This block closes the front of a flat air cylinder and carries its 20 mm rod; measure from the rod axis, x across the width, y through the thickness, z inward from the outer face. It houses a 24 x 12 bush and a 20 x 28 x 5 seal with wiper, meets the tube at z = 24, where M8 threads lie at (44.5, 6.5) and (-44.5, -6.5), and admits the tube's oval spigot, 71.84 x 35.84 x 2, onto a bumper rim squeezed to 1.5 with an air hole at (28.5, -8.5). Customers need M10 threads through y at x = ±21, z = 10, passing M8 screws with sunk heads, M10 at x = ±32 in the outer face, M10 in the -x side at y = 9, z = 10, and a G1/4 port in the +x side whose 19 mm hexagon clears the broad faces; 3,000 a year, each taking 5.4 kN outward.

With threads in four directions and bores that must line up, I mill the cover from 6061-T6 bar, 104 x 39 x 24, and anodise it.

- The inner recess is 72 x 36 and 3.5 deep: 2 for the spigot, with 0.08 play a side, and 1.5 for the squeezed rim.
- The bush goes in from inside and stops on a 0.5 mm shoulder. The seal has its own groove, 28 across and 5.5 wide, nearer the outer face.
- The end threads have flat-bottomed holes, which leave 3 mm under the recess. A drill point would leave about 1.5.
- The port sits 8 off centre, 11.5 from the broad face; the hexagon's corners need 11.0. A 4 mm drilling from its floor meets a 4.2 mm one from the recess.
- Counterbores 8.5 deep sink the M8 bolt heads. They leave only 0.75 mm at the narrow sides, which I accept because the tube's threads fix their place.

The part in CadQuery (millimetres):

```python
"""Rod cover."""

import math
import cadquery as cq

BORE_W, BORE_T = 68, 32  # the area of a 50 mm round piston
M10 = (10, 1.5, 8.5)
G1_4 = (13.157, 1.337, 11.8)
RUN_OUT = 2.5  # drilled beyond a blind thread
DRILL_POINT = 140
LEAD_IN = 0.5
EDGE = 0.4
COVER_W, COVER_T, COVER_L = 104, 39, 24
MOUNT_PITCH, MOUNT_Z = 42, 10
MOUNT_CB_D, MOUNT_CB_DEPTH = 14, 8.5  # for ISO 4762 M8 mounting screws at 12 N m, whose heads bear on a flat floor
END_PITCH = 64
END_DEPTH = 15
SIDE_Y, SIDE_Z = 9, 10
SIDE_DEPTH = 14
PORT_Y, PORT_Z, PORT_DEPTH = -8, 13, 11  # a fitting of 19 across flats turns clear of the mounting plate
MARK_Y, MARK_DEPTH = 15.5, 0.5  # a fine V groove along the port side
AIR_X, AIR_Y, AIR_Z = 28.5, -8.5, 16.5  # where the two air drillings meet
AIR_D, FEED_D, FEED_PAST = 4, 4.2, 0.5  # from the port, and into the chamber
BOLT_X, BOLT_Y = 44.5, 6.5
BOLT_CB_D, BOLT_CB_DEPTH = 13.5, 8.5
BOLT_HOLE_D = 8.5
BOLTS = [(BOLT_X, BOLT_Y), (-BOLT_X, -BOLT_Y)]
RECESS_OVER, RECESS_DEPTH = 2, 3.5  # seat of the bumper and of the tube's pilot, beyond the bore all round
RECESS_Z = COVER_L - RECESS_DEPTH
NOSE_BORE_D = 23
GLAND_D, GLAND_Z, GLAND_W = 28, 2, 5.5  # groove for a 20 x 28 rod seal
BUSH_D, BUSH_L = 24, 12  # stock sintered bush
BUSH_Z = RECESS_Z - BUSH_L
PILOT_LEAD = 0.3


def oval(over=0.0):
    """Width and thickness of the bore's outline, moved outward by over."""
    return BORE_W + 2 * over, BORE_T + 2 * over


def point_length(d):
    return d / 2 / math.tan(math.radians(DRILL_POINT / 2))


def drilled_hole(d, depth):
    """Half section of a blind hole that ends in the drill's point."""
    return [(0, 0), (d / 2, 0), (d / 2, depth), (0, depth + point_length(d))]


def tapped_hole(thread, depth, flat=False):
    """Half section of a blind thread, with its lead-in and the drilled run-out."""
    r, core = thread[0] / 2, thread[2] / 2
    floor = depth + RUN_OUT
    return [(0, 0), (r + LEAD_IN, 0), (r, LEAD_IN), (r, depth), (core, depth), (core, floor),
            (0, floor if flat else floor + point_length(2 * core))]


def revolved_hole(section, mouth, way):
    """A hole's half section at its mouth, revolved about the way it runs."""
    across = cq.Vector(1, 0, 0) if way[0] == 0 else cq.Vector(0, 0, 1)
    plane = cq.Plane(origin=mouth, xDir=across, normal=across.cross(cq.Vector(way)))
    return cq.Workplane(plane).polyline(section).close().revolve(360, (0, 0, 0), (0, 1, 0))


def make_head_cover():
    """The outer face is z = 0. The rod cover has the same holes."""
    cover = (
        cq.Workplane("XY")
        .box(COVER_W, COVER_T, COVER_L, centered=(True, True, False))
        .edges()
        .chamfer(EDGE)
    )

    # Seat of the bumper and the tube's pilot
    recess_w, recess_t = oval(RECESS_OVER)
    recess = cq.Workplane("XY", origin=(0, 0, RECESS_Z)).slot2D(recess_w, recess_t).extrude(RECESS_DEPTH)
    rim = cq.selectors.BoxSelector(
        (-recess_w / 2 - 0.5, -recess_t / 2 - 0.5, COVER_L - 0.1),
        (recess_w / 2 + 0.5, recess_t / 2 + 0.5, COVER_L + 0.1),
        boundingbox=True,
    )
    cover = cover.cut(recess).edges(rim).chamfer(PILOT_LEAD)

    # V groove along the port side
    cover = cover.cut(
        cq.Workplane("XY", origin=(COVER_W / 2, MARK_Y, 0)).polygon(4, 2 * MARK_DEPTH).extrude(COVER_L)
    )

    # Cover bolts
    outer_face = cq.Workplane(cq.Plane(origin=(0, 0, 0), xDir=(1, 0, 0), normal=(0, 0, -1)))
    cover = (
        cover.copyWorkplane(outer_face)
        .pushPoints([(x, -y) for x, y in BOLTS])
        .cboreHole(BOLT_HOLE_D, BOLT_CB_D, BOLT_CB_DEPTH)
    )

    # Mounting threads through the broad faces, counterbored from both sides
    r, cb = M10[0] / 2, MOUNT_CB_D / 2
    half = [(cb + EDGE, 0), (cb, EDGE), (cb, MOUNT_CB_DEPTH), (r, MOUNT_CB_DEPTH)]
    through = [(0, 0), *half, *[(a, COVER_T - b) for a, b in reversed(half)], (0, COVER_T)]
    holes = [(through, (side * MOUNT_PITCH / 2, COVER_T / 2, MOUNT_Z), (0, -1, 0)) for side in (1, -1)]

    # Mounting threads in the end face and the narrow side
    holes += [(tapped_hole(M10, END_DEPTH, flat=True), (side * END_PITCH / 2, 0, 0), (0, 0, 1)) for side in (1, -1)]
    holes += [(tapped_hole(M10, SIDE_DEPTH), (-COVER_W / 2, SIDE_Y, SIDE_Z), (1, 0, 0))]

    # Port and air drillings
    holes += [(tapped_hole(G1_4, PORT_DEPTH, flat=True), (COVER_W / 2, PORT_Y, PORT_Z), (-1, 0, 0)),
              (drilled_hole(AIR_D, COVER_W / 2 - AIR_X), (COVER_W / 2, AIR_Y, AIR_Z), (-1, 0, 0)),
              (drilled_hole(FEED_D, RECESS_Z - AIR_Z + FEED_PAST), (AIR_X, AIR_Y, RECESS_Z), (0, 0, -1))]
    for hole in holes:
        cover = cover.cut(revolved_hole(*hole))
    return cover


nose, gland, seat = NOSE_BORE_D / 2, GLAND_D / 2, BUSH_D / 2
blank = make_head_cover()

# Wiper bore, seal groove, shoulder and bush seat
rod_bore = (
    cq.Workplane("XZ")
    .polyline([(0, 0), (nose + EDGE, 0), (nose, EDGE), (nose, GLAND_Z), (gland, GLAND_Z),
               (gland, GLAND_Z + GLAND_W), (nose, GLAND_Z + GLAND_W), (nose, BUSH_Z), (seat, BUSH_Z),
               (seat, RECESS_Z - LEAD_IN), (seat + LEAD_IN, RECESS_Z), (0, RECESS_Z)])
    .close()
    .revolve(360, (0, 0, 0), (0, 1, 0))
)

result = blank.cut(rod_bore)
```
